- Joins a glass code disc to a motor shaft and runs in the encoder's own two bearings.
- Datum: the shaft's rear end; plus is rearward. The shaft ends in a 7.97 mm stub, 14 long, with an M4 thread 11 deep. A 14 mm neck lies ahead of it.
- Bearings, 12 x 21 x 5, at −10 to −5 and −2 to +3, bonded on. Something must hold them on the hub at both ends.
- Code disc: 38 outside, 12 bore, 1 thick, front face at +5.5. It is centred under a microscope before its glue cures.
- A circuit board begins at +8. It has a 10 mm hole on the axis.
- The hub must turn freely on the stub while it is set to the magnets, then clamp.
- Up to 3000 rpm; 10,000 a year.

Any eccentricity between bore and bearing seat makes the encoder's body orbit on the thin spring leaf that holds it, and loads the bearings, so both are cut in one chucking. That makes it a turned part, and free-cutting C360 brass holds these small fits easily.

The bore takes the stub for 12.5 mm and ends in a floor that rests on the shaft's end. Behind it a 4.5 mm hole passes one central M4 screw. Loose, the hub turns on the stub; tight, friction on the shaft's end holds about 1 N·m, far more than a glass disc needs.

The bearing seat is 11.97 mm, which leaves 0.03 mm for adhesive. A circlip groove in front and a narrow 14 mm collar behind keep the bearings on. The collar touches only the inner ring before the hub widens to 22 mm to carry the glass.

The disc's spigot is 11.91 mm, so the disc can be shifted 0.045 mm any way to centre its track. The hub ends at +7.5, clear of the board, and the screw's 7 mm head stands in the board's 10 mm hole.

The part in CadQuery (millimetres):

```python
"""Encoder hub."""

import cadquery as cq

SMALL_LEAD_IN = 0.3
CLEAR = {2: 2.4, 3: 3.4, 4: 4.5, 6: 6.6, 10: 11}
FRAME_AT = 20
FRAME_L = 120
STUB_D = 8
SHAFT_END_AT = 214
BOND = 0.03
CIRCLIPS = {45: (42.5, 1.75, 52), 30: (28.6, 1.5, 37), 12: (11.5, 1, 15)}  # DIN 471: groove, thickness, outside
HOUSING_AT = FRAME_AT + FRAME_L
FACE_Z = 55
ADAPTER_AT, ADAPTER_T = HOUSING_AT + FACE_Z, 4
LEAF_POST = (7, 3.5)
LEAF_AT = ADAPTER_AT + ADAPTER_T + LEAF_POST[1]
LEAF_T = 0.3
ENCODER_AT = LEAF_AT + LEAF_T
SMALL_BEARING = (12, 21, 5)
SMALL_BEARING_Z = (1.2, 9.2)
ENCODER_HUB_AT, DISC_SEAT_AT, ENCODER_HUB_END_AT, DISC_SEAT_D = 201.5, 219.5, 221.5, 22


def half_section(points):
    """A closed (radius, z) outline, to be revolved about Z."""
    return cq.Workplane("XZ").polyline(points).close()


def circlip_groove(d, face, way, r):
    """A DIN 471 groove that starts at face, in a seat of radius r, listed from front to rear."""
    root, far = CIRCLIPS[d][0] / 2, face + way * (CIRCLIPS[d][1] + 0.1)
    return [(r, min(face, far)), (root, min(face, far)), (root, max(face, far)), (r, max(face, far))]


def encoder_hub_profile():
    """Outside, from the front; z counts from the hub's front end."""
    r, at = (SMALL_BEARING[0] - BOND) / 2, ENCODER_AT - ENCODER_HUB_AT
    stop, seat, end = at + SMALL_BEARING_Z[1] + SMALL_BEARING[2], DISC_SEAT_AT - ENCODER_HUB_AT, ENCODER_HUB_END_AT - ENCODER_HUB_AT
    return [(r - SMALL_LEAD_IN, 0), (r, SMALL_LEAD_IN), *circlip_groove(12, at + SMALL_BEARING_Z[0], -1, r), (r, stop), (r + 1, stop), (r + 1, stop + 0.5), (DISC_SEAT_D / 2, stop + 0.5),
            (DISC_SEAT_D / 2, seat), (r - BOND, seat), (r - BOND, end - SMALL_LEAD_IN), (r - BOND - SMALL_LEAD_IN, end)]


end, floor = ENCODER_HUB_END_AT - ENCODER_HUB_AT, SHAFT_END_AT - ENCODER_HUB_AT
hub = half_section(
    [*encoder_hub_profile(), (CLEAR[4] / 2, end), (CLEAR[4] / 2, floor), (STUB_D / 2, floor), (STUB_D / 2, SMALL_LEAD_IN), (STUB_D / 2 + SMALL_LEAD_IN, 0)]
).revolve(360, (0, 0, 0), (0, 1, 0))

result = hub
```
